- Closes the air channels of a gripper's cup plate and is the deck for everything above. Datum: tool axis, plate's top face; mm.
- Plate below: 84.8 across sides, 93.8 across corners. The channels open to its top lie within radius 32, at up to 0.8 bar vacuum.
- From the plate: M4 screws at (±19, ±33.5), reaching 6 up; 3 mm dowels at (±36, −12), 3.5 high.
- Posts at (±27, ±29.5): M4 studs 6 long, with 5.95 pilots 1 high.
- Lower shell: goes round the cover's edge from 4 up. Its opening, 81.4 across sides and 90.4 across corners, is the outer limit.
- M3 at (33.5, ±22), (−33.5, −22), (−14, −36) and (±5.5, 37.2).
- Pump feet, M2.5, 4.2 deep: (−12, −6.5), (−12, 28.5), (27.2, 13).
- Air: M5 check valve at (−22, −19.6); flanged valve at (31, 0), M2 at (34.1, −3), (27.9, 3); flanged switch at (0, −31), M2 at (±5.5, −31). All M2 screws reach 3 deep.
- O-rings: 66 × 1.5 below, 2 × 1 under each flange.

One ring has to separate vacuum from air. I put the 66 mm O-ring in a face groove on the underside, between the channels and the plate screws. The groove is 1.15 mm deep, so the 1.5 mm cord is squeezed by 23 %.

That ring sorts the holes. Outside it, screw and post threads may go right through. Inside or above it, only the three air ports do; the pump's M2.5 and the M2 threads are blind. The deepest ends 0.9 mm above the underside. Its floor must be milled flat, as drawn: a drill's point would leave only 0.3 mm.

A thickness of 6.5 mm holds the 6 mm studs and screws without letting them stand out. Post seats are 6 mm wide and 1.2 mm deep, so the pilots centre before the shoulders land. The dowel holes are 3.03 mm, a slip fit.

It is milled from 6061-T6 from both faces, drilled, tapped and anodised. The outline stays 2 mm inside the plate's, which leaves 0.3 mm to the shell all round.

The part in build123d (millimetres):

```python
"""Manifold cover."""

import math
from build123d import *

DOWN = (Align.CENTER, Align.CENTER, Align.MAX)
BREAK = 0.3  # chamfer on edges and lead-ins
BLEND = 20  # degrees from an axis at which a bulging side runs into its corner arc
TAP_DRILL = {2: 1.6, 2.5: 2.05, 3: 2.5, 4: 3.3, 5: 4.2}
PLATE_SIDE, PLATE_CORNER = 42.4, 46.9  # from the axis to a side and to a corner
TAKE_OFF_R, TAKE_OFF_D = 31, 1.6  # ports of pressure switch and vent valve
PLATE_SCREW_X, PLATE_SCREW_Y = 19, 33.5
DOWEL_X = 36
DOWEL_Y = -12
DOWEL_D = 3
DOWEL_DEPTH = 4.5
COVER_T, COVER_INSET = 6.5, 2
DOWEL_FIT = 0.03  # a dowel's holes are reamed so much under where it is pressed in, and over where it slips
DOWEL_SLIP_D = DOWEL_D + DOWEL_FIT
RING_BORE = 66
GROOVE_W = 2.1
GROOVE_DEPTH = 1.15
SEAL_SEAT_D = 4.3
SEAL_SEAT_DEPTH = 0.75
SMALL_THREAD, SMALL_DEPTH = 3.7, 4.4  # blind M2
MOUNT_THREAD, MOUNT_DEPTH = 4.9, 5.6  # blind M2.5
POST_X = 27
POST_Y = 29.5
PILOT_D = 6
PILOT_SEAT = 1.2
SHELL_SCREW_X, SHELL_SCREW_Y = 33.5, 22
TAB_X, TAB_Y = SHELL_SCREW_X, SHELL_SCREW_Y  # M3 for the shell's tabs
TAB_FRONT = (-14, -36)
SWITCH_SCREW_X = 5.5
SADDLE_Y = 37.2
SADDLE_SCREW_X = 5.5
PUMP_X = 9
PUMP_Y = 11
THROW = 1.7
ROD_L = 16
PUMP_W = 30
SUPPORT_H = 3.5
DIAPHRAGM_T = 1
HUB_DROP = 1.6
SEAT_H = ROD_L - THROW + SUPPORT_H + HUB_DROP  # shaft to the diaphragm's rim
FACE_H = SEAT_H + DIAPHRAGM_T  # shaft to the valve plate
VALVE_PLATE_T = 7
INLET_H = 3.2
NIPPLE_COLLAR = 1
BARB_L = 6
MOUNT_BACK_X, MOUNT_SPAN, MOUNT_FRONT = -21, 35, (18.2, 2)  # from the pump's origin
HOSE_R = 9
VALVE_SCREW_X = 3.1
VALVE_SCREW_Y = 3


def mirrored(x, y):
    return [(x, y), (-x, y), (-x, -y), (x, -y)]


def polar(r, angle):
    return r * math.cos(math.radians(angle)), r * math.sin(math.radians(angle))


POSTS = mirrored(POST_X, POST_Y)
PLATE_SCREWS = mirrored(PLATE_SCREW_X, PLATE_SCREW_Y)
DOWELS = [(DOWEL_X, DOWEL_Y), (-DOWEL_X, DOWEL_Y)]
STANDOFFS = [(TAB_X, TAB_Y), (TAB_X, -TAB_Y), TAB_FRONT]
TABS = [*STANDOFFS, (-TAB_X, -TAB_Y)]
VALVE_PORT, SWITCH_PORT = (TAKE_OFF_R, 0), (0, -TAKE_OFF_R)
VALVE_SCREWS = [(TAKE_OFF_R + s * VALVE_SCREW_X, -s * VALVE_SCREW_Y) for s in (1, -1)]
SADDLE_SCREWS = [(s * SADDLE_SCREW_X, SADDLE_Y) for s in (1, -1)]
SWITCH_SCREWS = [(s * SWITCH_SCREW_X, -TAKE_OFF_R) for s in (1, -1)]
MOUNTS = [(PUMP_X + x, PUMP_Y + y) for x, y in ((MOUNT_BACK_X, -MOUNT_SPAN / 2), (MOUNT_BACK_X, MOUNT_SPAN / 2), MOUNT_FRONT)]
HEAD_H = FACE_H + VALVE_PLATE_T  # shaft to the pump head
SUCTION_PORT = (PUMP_X - PUMP_W / 2 - NIPPLE_COLLAR - BARB_L - HOSE_R, PUMP_Y - HEAD_H - INLET_H)


def rounded_square(side, corner, z=0):
    """A square with bulging sides: four side arcs and four corner arcs, all tangent. With side = corner it is a circle."""
    c, s = polar(1, BLEND)
    apart = (corner - side) / (math.sqrt(2) * s - 1 - s + c)  # side radius less corner radius
    corner_r = corner - math.sqrt(2) * apart * s
    x, y = apart * s + corner_r * c, apart * s + corner_r * s
    arcs = [((x, -y), (side, 0), (x, y)), ((x, y), polar(corner, 45), (y, x))]
    return Face(Wire([Edge.make_three_point_arc(*[Vector(*p, z).rotate(Axis.Z, a) for p in arc]) for a in range(0, 360, 90) for arc in arcs]))


def cover_outline(more=0, z=0):
    return rounded_square(PLATE_SIDE - COVER_INSET + more, PLATE_CORNER - COVER_INSET + more, z)


def tapped_hole(d, thread, depth, core=None):
    """The room of a blind tapped hole, from z = 0 down."""
    with BuildPart() as hole:
        Cylinder(d / 2, thread, align=DOWN)
        Cylinder((core or TAP_DRILL[d]) / 2, depth, align=DOWN)
    return hole.part


with BuildPart() as cover:
    extrude(cover_outline(), amount=COVER_T)
    chamfer(cover.edges().group_by(Axis.Z)[-1], BREAK)
    with BuildSketch():
        Circle(RING_BORE / 2 + GROOVE_W)
        Circle(RING_BORE / 2, mode=Mode.SUBTRACT)
    extrude(amount=GROOVE_DEPTH, mode=Mode.SUBTRACT)
    for d, places in ((4, POSTS + PLATE_SCREWS), (3, TABS + SADDLE_SCREWS), (5, [SUCTION_PORT])):  # tapped through
        with Locations(*places):
            Hole(d / 2)
    with Locations(*[(x, y, COVER_T) for x, y in POSTS]):
        Hole(PILOT_D / 2, PILOT_SEAT)
    with Locations(*[Location((x, y, 0), (180, 0, 0)) for x, y in DOWELS]):
        CounterSinkHole(DOWEL_SLIP_D / 2, DOWEL_D / 2 + BREAK, DOWEL_DEPTH, 90)
    with Locations(*[(x, y, COVER_T) for x, y in (VALVE_PORT, SWITCH_PORT)]):
        CounterBoreHole(TAKE_OFF_D / 2, SEAL_SEAT_D / 2, SEAL_SEAT_DEPTH, COVER_T)
    with Locations(*[(x, y, COVER_T) for x, y in VALVE_SCREWS + SWITCH_SCREWS]):
        add(tapped_hole(2, SMALL_THREAD, SMALL_DEPTH), mode=Mode.SUBTRACT)
    with Locations(*[(x, y, COVER_T) for x, y in MOUNTS]):
        add(tapped_hole(2.5, MOUNT_THREAD, MOUNT_DEPTH), mode=Mode.SUBTRACT)

result = cover.part
```
